The two leg frames of our walking toy hang on posts near their tops, and their lower edges can splay. Design the piece that ties the bottoms together and also keeps each frame's outer plate from coming off.

Datum: the toy's centre, y across. Each frame has an inner plate from y = 41.5 to 43.5 and an outer plate from 49.5 to 51.5, mirrored on the other side. Both plates have round seats of 3.4 mm at x = ±10, open downward. The inner seat's neck is 3.4 mm wide, the outer's only 2.6.

Between the frames, the piece passes under the belly in an X-shaped groove, 3.2 mm wide at its narrowest, whose arms run from the centre towards (±10, ±37). The groove's roof lies 1.3 mm above the centres of the seats. It should go on after the frames, from below, by hand. Yearly need: 20,000.

Eight seats and an X-shaped groove suggest one flat piece: two crossing arms 2.6 mm wide and 2.4 mm thick, closed by a bar at each end. Round prongs 3.2 mm across continue from the bars into the plates. ABS, parted on the middle plane, gives this with a plain two-part mould.

Each inner plate sits between two 4.4 mm collars with 0.2 mm on each face, so the frame can't move in or out. A 4 mm head outside the outer plate holds that plate on.

The outer neck is 0.6 mm narrower than the prong. A 1.1 mm slit lets the halves close by 0.3 mm each. Each half is a segment of the round, with its outermost fibre 0.615 mm from the neutral axis. Counting only the 4.6 mm from the second collar to the plate, the strain is 3 × 0.615 × 0.3/4.6² = 2.6 %. That suits a joint opened now and then, not daily.

CAD program (CadQuery, mm):

```python
"""Cross brace. Two A-frames joined at their tips. Collars keep each inner plate at its distance; the split ends snap into the outer plates and hold them on. z = 0 is the height of the plates' seats, below the toy's centre."""

import math
import cadquery as cq

PLAY = 0.2  # running play, on diameter and on faces
FRAME_Y, PLATE_T, GEAR_GAP = 46.5, 2, 6
FRAME_HALF = GEAR_GAP / 2 + PLATE_T
BRACE_X = 10
BRACE_D = 3.2
BRACE_BAR = 37
BRACE_END = 53
COLLAR_D, COLLAR_L, COLLAR_Y = 4.4, 1.2, FRAME_Y - FRAME_HALF - PLAY
PRONG_SLIT = 1.1


def turned(*profile):
    """Revolves (diameter, y) points about y."""
    points = [(0, profile[0][1]), *((d / 2, y) for d, y in profile), (0, profile[-1][1])]
    return cq.Workplane("XY").polyline(points).close().revolve(360, (0, 0), (0, 1))


outside = FRAME_Y + FRAME_HALF + PLAY
profile = [(BRACE_D, BRACE_BAR - 1.8)]
for start in (COLLAR_Y - COLLAR_L, COLLAR_Y + PLATE_T + 2 * PLAY):
    profile += [(BRACE_D, start), (COLLAR_D, start), (COLLAR_D, start + COLLAR_L), (BRACE_D, start + COLLAR_L)]
profile += [(BRACE_D, outside), (COLLAR_D - 0.4, outside), (COLLAR_D - 0.4, BRACE_END - 0.5), (BRACE_D, BRACE_END)]

slit_start = COLLAR_Y + PLATE_T
slit = (
    cq.Workplane("XY", origin=(0, slit_start, 0))
    .box(PRONG_SLIT, BRACE_END + 1 - slit_start, 2 * COLLAR_D, centered=(True, False, True))
)
prong = turned(*profile).cut(slit)

brace = (
    cq.Workplane("XY")
    .pushPoints([(0, -BRACE_BAR), (0, BRACE_BAR)])
    .rect(2 * BRACE_X, BRACE_D - 0.8)
    .extrude(1.2, both=True)
)
bar_d = BRACE_D - 0.6
bar_length = 2 * math.hypot(BRACE_X, BRACE_BAR) + bar_d
for s in (-1, 1):
    angle = math.degrees(math.atan2(BRACE_BAR, s * BRACE_X))
    brace = brace.union(cq.Workplane("XY").slot2D(bar_length, bar_d, angle).extrude(1.2, both=True))
for x in (-BRACE_X, BRACE_X):
    placed = prong.translate((x, 0, 0))
    brace = brace.union(placed).union(placed.mirror("XZ"))

result = brace
```
